The electronics tub of an outdoor 240 V car charger must be closed against rain, at -30 to 50 °C, by a part that a fitter can remove from the front. From the middle of the tub's flat rim, the opening is 190 x 270 mm, a 5 mm sponge cord lies in a groove 3.5 mm deep that reaches out to 209 x 289 mm, and M4 threads wait at ±38/150.5, ±110.5/65, ±110.5/-75 and ±55/-150.5 (x/y, mm). A light guide of 47.6 x 8.6 mm comes through at 0/33.5 and is glued in by a flange of 57 x 18 mm behind the part, its lamp board sits 9 mm behind the rim on 2.9 mm screws at -36/33.5 and 36/37.5, a card reader that works through the part sits equally deep on screws at -25/-60 and 25/-30, and an outer cover leaves 8 mm in front of the rim; 30,000 are made a year.

What decides this part is its edge: the squeezed cord pushes it outward between screws that stand up to 140 mm apart. A flat plate would bow there, so a skirt 9 mm deep and about 2 mm thick runs round just inside the tub's wall. The skirt alone adds 2 x 9³ / 12 = 120 mm4, against 20 x 3³ / 12 = 45 mm4 for a 20 mm strip of the 3 mm plate.

The plate lands on the rim, so the groove's depth sets the squeeze and not the fitter's hand. Ears carry the screws outside the seal. Ribs 1.8 mm thick and 3 mm deep stiffen the middle from behind.

It is moulded in flame-retardant polycarbonate, which lets the card reader's field through, as sheet steel would not. Lamp board and reader screw to bosses 9 mm tall, whose holes stop at the plate, so their screws can't pierce it. The slot leaves 0.1 mm round the light guide, and the glue on the guide's flange, which overlaps the plate by 4.6 mm all round, closes this gap against rain.

CAD program (CadQuery, mm):

```python
"""Inner lid. x and y count from the middle of the tub's rim; z points out to the front, and the rim lies at z = 82."""

import math
import cadquery as cq

BAR_L, BAR_W, BAR_Y = 47, 8, 33.5
WALL = 3
RIB = 1.8
TUB_W, TUB_H, TUB_TOP_R, TUB_LOW_R = 196, 276, 60, 20
RIM_Z = 82
LID_BOSS_Z = 73
GROOVE_W = 6.6
SMALL_PILOT = 2.5
LID_SCREWS = [(s * x, y) for x, y in ((38, 150.5), (110.5, 65), (110.5, -75), (55, -150.5)) for s in (-1, 1)]
LED_HOLES = [(-36, 0), (36, 4)]
READER_Y = -45
READER_HOLES = [(-25, -15), (25, 15)]


def level(z):
    return cq.Workplane("XY", origin=(0, 0, z))


def shifted(places, y):
    return [(u, v + y) for u, v in places]


def posts(places, d, tip, root, draft=1.0):
    """Bosses or holes along z, d across at the tip and widening toward the root."""
    length = abs(root - tip)
    post = cq.Solid.makeCone(
        d / 2,
        d / 2 + length * math.tan(math.radians(draft)),
        length,
        cq.Vector(0, 0, tip),
        cq.Vector(0, 0, root - tip),
    )
    return cq.Workplane("XY").pushPoints(places).eachpoint(lambda loc: post.moved(loc))


def pilots(places, d, mouth, floor):
    """Drafted holes for thread-forming screws, d across at the mouth."""
    return posts(places, d - 2 * abs(floor - mouth) * math.tan(math.radians(0.6)), floor, mouth, 0.6)


def tub_outline(grow=0):
    return (
        cq.Sketch()
        .rect(TUB_W + 2 * grow, TUB_H + 2 * grow)
        .vertices(">Y")
        .fillet(TUB_TOP_R + grow)
        .reset()
        .vertices("<Y")
        .fillet(TUB_LOW_R + grow)
        .reset()
    )


def skirt_body(inset, taper):
    """Tub outline drawn in by inset, extruded down from the rim."""
    return (
        cq.Workplane("back", origin=(0, 0, RIM_Z))
        .placeSketch(tub_outline(-inset))
        .extrude(RIM_Z - LID_BOSS_Z, taper=taper)
    )


bosses = shifted(LED_HOLES, BAR_Y) + shifted(READER_HOLES, READER_Y)

lid = (
    level(RIM_Z)
    .placeSketch(tub_outline(GROOVE_W + 3))
    .extrude(WALL)
    .pushPoints(LID_SCREWS)
    .circle(7)
    .extrude(WALL)
    .pushPoints(LID_SCREWS)
    .circle(2.5)
    .cutThruAll()
    .pushPoints([(0, BAR_Y)])
    .slot2D(BAR_L + 0.8, BAR_W + 0.8)
    .cutThruAll()
)

# A deep skirt keeps the edge flat on the gasket between the screws
skirt = skirt_body(WALL + 1, 1).cut(skirt_body(WALL + 3.2, -1))

ribs = (
    level(RIM_Z - WALL)
    .rarray(100, 1, 2, 1)
    .rect(RIB, TUB_H)
    .extrude(WALL)
    .union(level(RIM_Z - WALL).rarray(1, 50, 1, 5).rect(TUB_W, RIB).extrude(WALL))
    .intersect(level(RIM_Z - WALL).placeSketch(tub_outline(-WALL - 2)).extrude(WALL))
)

result = (
    lid.union(skirt)
    .union(ribs)
    .union(posts(bosses, 6.2, LID_BOSS_Z, RIM_Z))
    .cut(pilots(bosses, SMALL_PILOT, LID_BOSS_Z, RIM_Z))
)
```
